Design the road wheel for a 150 g toy racing car. There are four per car, so 8,000 a year, all alike.

The axle is a 4 mm wooden rod with 0.3 mm chamfers, 25 mm above the ground. It is sanded, and some rods come out up to 0.2 mm thin. The wheel goes on by pressing, without glue, and must find its own end position: the rod's end is 8.5 mm outboard of the wheel's inner face. The space across the car allows a width of 12 mm.

When a hand leans on the car, one wheel carries 26 N. The driven axle gives 7.6 mN m at most, shared by two wheels. The outer side is what people see, and it should look like a racing wheel with no axle showing. It runs on hard indoor floors.

Eight thousand identical wheels a year justify a simple two-plate mould. I choose polypropylene, which is tough and can be forced over a rod without splitting.

The wheel is 50 mm across and 10 mm wide, with a 1.5 mm rim and web. It is open toward the car, so one core forms the whole inside. Five 5 mm spokes, each backed by a 0.9 mm rib, carry the load. The windows between them have 5 degree sides, where core and cavity shut off on each other. Rim, hub and ribs have 1 degree of draft.

The bore is blind: the rod bottoms 8.5 mm in and stays hidden. It grips over some 6 mm. At 3.9 mm it would be loose on a thin rod, so five small crush ribs, one behind each spoke, stand on 3.7 mm and deform on a full-size one. A cone at the mouth leads the rod in.

The model, in CadQuery:

```python
"""Wheel. A thin rim, open toward the car at z = 0, with ribbed spokes and a blind bore with crush ribs that the axle bottoms in."""

import cadquery as cq

WHEEL_D = 50
AXLE_D = 4
SEAT_GRIP = 0.1  # the wheels' bores are so much tighter
CRUSH_GRIP, CRUSH_RIB_D = 0.3, 0.8  # round crush ribs in the bore, one behind each spoke: their crests grip the thinnest rod too
WHEEL_W, WHEEL_WALL, WHEEL_EDGE, DRAFT = 10, 1.5, 0.8, 1
HUB_D, HUB_SEAT, HUB_LEAD = 6.6, 7, 0.4
SPOKES, SPOKE_W, SPOKE_ROOT_D, SPOKE_RING_D, SPOKE_CORNER, SHUT_OFF = 5, 5, 15, 42, 2, 5
SPOKE_RIB, SPOKE_RIB_H, ROOT_FILLET = 0.9, 3, 0.4


def wheel_blank():
    """All that lies inside the tread and the outer face."""
    return (
        cq.Workplane("XY")
        .circle(WHEEL_D / 2)
        .extrude(WHEEL_W, taper=DRAFT)
        .faces(">Z")
        .edges()
        .fillet(WHEEL_EDGE)
    )


web = cq.Plane.XY(origin=(0, 0, WHEEL_W - WHEEL_WALL))
blank = wheel_blank()

cavity = cq.Workplane("XY").circle(WHEEL_D / 2 - WHEEL_WALL).extrude(WHEEL_W - WHEEL_WALL, taper=DRAFT)
windows = (
    cq.Sketch()
    .circle(SPOKE_RING_D / 2)
    .circle(SPOKE_ROOT_D / 2, mode="s")
    .parray(WHEEL_D / 4, 0, 360, SPOKES)
    .rect(WHEEL_D / 2, SPOKE_W, mode="s")
    .reset()
    .vertices()
    .fillet(SPOKE_CORNER)
)
hub = cq.Workplane(web).circle(HUB_D / 2).extrude(-HUB_SEAT, taper=DRAFT)
spoke_ribs = (
    cq.Workplane(web)
    .polarArray(WHEEL_D / 4, 0, 360, SPOKES)
    .rect(WHEEL_D / 2 - WHEEL_WALL, SPOKE_RIB)
    .extrude(-SPOKE_RIB_H, taper=DRAFT)
)
wheel = (
    blank.cut(cavity)
    .cut(cq.Workplane(web).placeSketch(windows).extrude(WHEEL_WALL, taper=SHUT_OFF))
    .union(hub)
    .union(spoke_ribs)
)

rib_ends = wheel.edges().filter(
    lambda e: abs(abs(e.startPoint().z - e.endPoint().z) - SPOKE_RIB_H) < 0.01
)
wheel = rib_ends.fillet(ROOT_FILLET + 0.2)
inside = wheel.faces("|Z").filter(lambda f: abs(f.Center().z - web.origin.z) < 0.01)
wheel = wheel.newObject(
    [edge for face in inside.vals() for edge in face.outerWire().Edges()]
).fillet(ROOT_FILLET)

bore = cq.Workplane(web).circle((AXLE_D - SEAT_GRIP) / 2).extrude(-HUB_SEAT)
wheel = (
    wheel.cut(bore)
    .faces("|Z")
    .faces(cq.selectors.NearestToPointSelector(web.origin.toTuple()))
    .edges()
    .fillet(ROOT_FILLET)
)
crush_ribs = (
    cq.Workplane(web)
    .polarArray((AXLE_D - CRUSH_GRIP + CRUSH_RIB_D) / 2, 0, 360, SPOKES)
    .circle(CRUSH_RIB_D / 2)
    .extrude(-HUB_SEAT)
)
# one lead-in for bore and ribs
lead_in = cq.Workplane(
    obj=cq.Solid.makeCone(
        AXLE_D / 2 + HUB_LEAD,
        AXLE_D / 2 - HUB_LEAD,
        2 * HUB_LEAD,
        pnt=cq.Vector(0, 0, web.origin.z - HUB_SEAT),
    )
)

result = wheel.union(crush_ribs).cut(lead_in)
```
